Job: join a ceramic ring, which carries an electrical feedthrough, to the wall of a vacuum chamber, and keep the weld's heat from the ceramic. Zero is the ring's air-side face; rearward is positive, in mm.

- Ring: alumina, Ø15.4, from 0 to 7, with a 0.5 chamfer at its rear edge; joined vacuum-tight. Leave at least 3 of its outside bare at the front as insulation.
- Wall: Ø16.55 hole with a thin lip on the vacuum side, where the part is welded.
- The weld lies at least 4 behind the ring and no further back than 14.
- Cable pull of 445 N along the axis, and 1 bar across the joint.
- Bakes at 450 °C, repeatedly.
- 2,000 pieces a year.

The ring and the hole leave little over half a millimetre for the wall, which suits a weld to a thin lip. I take Ø16.5 outside and a 15.5 bore: 0.05 mm a side for metallising and braze, and a 0.5 mm wall. The pull stresses it by 445 N over 25.1 mm², or 18 MPa, so strength doesn't ask for more.

Kovar stays close to alumina through the bakes, and as the braze cools it shrinks onto the ring from outside.

The length is 8 mm. It overlaps the ring by 3 mm, which leaves 4 mm of ceramic bare in front, and overhangs it by 5 mm so that the thin tube keeps heat and weld strain from the joint. It is turned from tube, with both diameters and the seating face in one chucking, so that the wall is even all round.

The part in FreeCAD (millimetres):

```python
"""Weld sleeve. Thin tube whose rear edge is welded into the chamber's wall.
Its front edge is at z = 0, which is 4 behind the ring's air-side face; rearward is +z."""

import FreeCAD as App
import Part
from FreeCAD import Vector

SLEEVE_D = 16.5
SLEEVE_BORE = 15.5
SLEEVE_L = 8

sleeve = Part.makeCylinder(SLEEVE_D / 2, SLEEVE_L)
bore = Part.makeCylinder(SLEEVE_BORE / 2, SLEEVE_L + 2, Vector(0, 0, -1))

result = sleeve.cut(bore)
Part.show(result)
```
